On a ball screw's drive end, this nut clamps a stack of bearing inner rings and collars. It turns at up to 3,000 rpm, starts and reverses all day, and must not work loose. Distances run from its clamping face, away from the bearings.

- Shaft thread M6 x 0.75, from 1 mm behind the clamping face to 8 mm in front of it.
- It presses on a collar 8.8 mm outside, 6.02 mm bore, that must stay square to the axis.
- Pull: 1,360 N at peak, plus the clamping force.
- A coupling begins at 10 mm.
- It turns in a trough of 12 mm radius and is reached with a tool from above and from the sides.
- It must come off again for service without harm to the shaft's thread.
- 1,500 a year.

Squareness matters most, since a tilted face bends the bearing stack. The thread and the clamping face are therefore cut in one chucking.

The blank is 12 mm square C45 bar, which gives wrench flats without milling. Its corners are turned to 14 mm, 5 mm clear of the trough. At 6 mm long it has eight turns of thread and leaves 4 mm to the coupling. Taking half the thread's cylinder in shear, the peak pull gives 1,360 / (0.5 x π x 6 x 6) = 24 MPa. The clamping force comes on top: C45 yields in shear at about 190 MPa, or 10.7 kN on this area, which leaves over 9 kN for it, far more than such small bearings are clamped with.

A set screw with a brass tip secures it, because brass grips the thread without marking it. Its M3 hole goes in at a corner, where the wall is 7 - 3 = 4 mm thick. At the flats it is only 3 mm, and a 4 mm screw would stick out. The nut is blackened.

The model, in OpenSCAD:

```openscad
// Locknut. Its clamping face lies on z = 0; the set screw goes in at the corner between +x and +y.

$fn = 96;

LEAD_IN = 0.3;
JOURNAL_D = 6;  // outside diameter of the M6 x 0.75 thread, drawn as a plain bore
LOCKNUT_AF = 12;
LOCKNUT_D = 14;
LOCKNUT_L = 6;
SET_M = 3;

// Round blank with its bore and chamfered rims
module blank() {
    rotate_extrude()
        polygon([
            [JOURNAL_D / 2, 0],
            [LOCKNUT_D / 2 - LEAD_IN, 0],
            [LOCKNUT_D / 2, LEAD_IN],
            [LOCKNUT_D / 2, LOCKNUT_L - LEAD_IN],
            [LOCKNUT_D / 2 - LEAD_IN, LOCKNUT_L],
            [JOURNAL_D / 2, LOCKNUT_L]
        ]);
}

difference() {
    intersection() {
        blank();
        cube([LOCKNUT_AF, LOCKNUT_AF, 3 * LOCKNUT_L], center = true);
    }
    // Set screw
    translate([0, 0, LOCKNUT_L / 2])
        rotate([0, 90, 45])
            cylinder(d = SET_M, h = LOCKNUT_D);
}
```
